Children will lift this toy puppy by its tail, so the tail has to survive a 70 N pull along its root and must not poke an eye.

- Datum: the centre of the tail hole on the outside of the rump.
- Hole: 6.6 mm across, 1.2 mm deep, its axis rising 47° toward the rear.
- Behind the hole a recess, about 7 mm wide and open downward, cuts through the seat described next, which lies 2.9 mm deep on the hole's axis.
- Inside the rump is a curved seat, 13.4 mm wide, of 9.2 mm radius about a cross axis that lies 7.6 mm forward of the datum and 9.4 mm below it.
- The motor's edge lies 2.1 mm inside that seat, its rear boss and solder tags 1.8 mm.
- The rump shell is closed round the hole, and its inside is open when the tail is fitted.
- Colour blue; 200,000 a year.

Soft TPE bends instead of poking, and it lets a thick tail pass a small hole. The tail is 7.8 mm across at its root and is drawn through the 6.6 mm hole from inside, so no screw or glue is needed.

What holds it is a moulded flange, 13 mm wide and 1.6 mm thick, curved to the seat. The motor's edge is then only 0.5 mm behind it, and the motor's rear boss and tags 0.2 mm, so the flange has little room to fold and slip out. The seat backs it above the neck and for 3 mm on each side; below the neck the recess leaves it free.

The neck is 6.9 mm, a squeeze of 0.3 mm that stops rattle. At 70 N it carries 70 / 37.4 = 1.9 MPa, and the flange would shear round the whole neck at 70 / (π × 6.9 × 1.6) = 2.0 MPa. As the seat backs it closely only round the upper half, the stress there can reach twice that, 4.0 MPa. Whether the flange folds or tears has to be tested.

The tail curves in one plane only, so a mould parted along its middle releases it. The tip is rounded.

The model, in CadQuery:

```python
"""Tail. Origin at its root; it curves in the plane y = 0. It is drawn through the rump from inside, up to its flange."""

import math
import cadquery as cq

SQUEEZE = 0.3  # by which the soft stubs of ears and tail are larger than their holes
TAIL_ROOT, TAIL_BEND, TAIL_TIP, TAIL_RADII = (-32.2, 59.2), (-42.8, 70.5), (-41, 86), (3.9, 4.4, 1.8)
TAIL_NECK_D = 6.6
TAIL_SEAT_AT, TAIL_SEAT_R, FLANGE_T, FLANGE_W, FLANGE_ENDS = (-24.6, 49.8), 9.2, 1.6, 13, (85, 170)  # the tail's flange, between rump and motor
ACROSS = "XZ"
sin, cos = [lambda a, f=f: f(math.radians(a)) for f in (math.sin, math.cos)]


curve = lambda a, b, c, t: a * (1 - t) ** 2 + b * (2 * t * (1 - t)) + c * (t * t)
root, bend, tip = [cq.Vector(x - TAIL_ROOT[0], 0, z - TAIL_ROOT[1]) for x, z in (TAIL_ROOT, TAIL_BEND, TAIL_TIP)]
planes = [
    cq.Plane(curve(root, bend, tip, k / 8), xDir=(0, 1, 0), normal=(bend - root) * (8 - k) + (tip - bend) * k)
    for k in range(9)
]
tail = cq.Workplane(
    obj=cq.Solid.makeLoft(
        [cq.Workplane(plane).circle(curve(*TAIL_RADII, k / 8)).val() for k, plane in enumerate(planes)]
    )
)

# rounded tip
side, shoulder, end, middle = [
    cq.Vector(x, 0, z) for x, z in ((TAIL_RADII[2], 0), (0.7, 1.5), (0, 1.75), (0, 0))
]
profile = cq.Wire.assembleEdges(
    [
        cq.Edge.makeTangentArc(side, cq.Vector(-0.22, 0, 1), shoulder),
        cq.Edge.makeTangentArc(end, cq.Vector(1, 0, 0), shoulder),
        cq.Edge.makeLine(end, middle),
        cq.Edge.makeLine(middle, side),
    ]
)
rounded = cq.Solid.revolve(profile, [], 360, cq.Vector(0, 0, 0), cq.Vector(0, 0, 1))
tail = tail.union(cq.Workplane(obj=rounded.moved(cq.Location(planes[-1]))))

seat = (TAIL_SEAT_AT[0] - TAIL_ROOT[0], TAIL_SEAT_AT[1] - TAIL_ROOT[1])
tail = tail.union(cq.Workplane(planes[0]).circle((TAIL_NECK_D + SQUEEZE) / 2).extrude(-7))  # neck

# flange
arc = [
    (seat[0] + TAIL_SEAT_R * cos(a), seat[1] + TAIL_SEAT_R * sin(a))
    for a in (FLANGE_ENDS[0], sum(FLANGE_ENDS) / 2, FLANGE_ENDS[1])
]
flange = (
    cq.Workplane(ACROSS)
    .moveTo(*seat)
    .lineTo(*arc[0])
    .threePointArc(arc[1], arc[2])
    .close()
    .extrude(FLANGE_W / 2, both=True)
)
bore = cq.Workplane(ACROSS).moveTo(*seat).circle(TAIL_SEAT_R - FLANGE_T).extrude(FLANGE_W, both=True)

result = tail.union(flange).cut(bore)
```
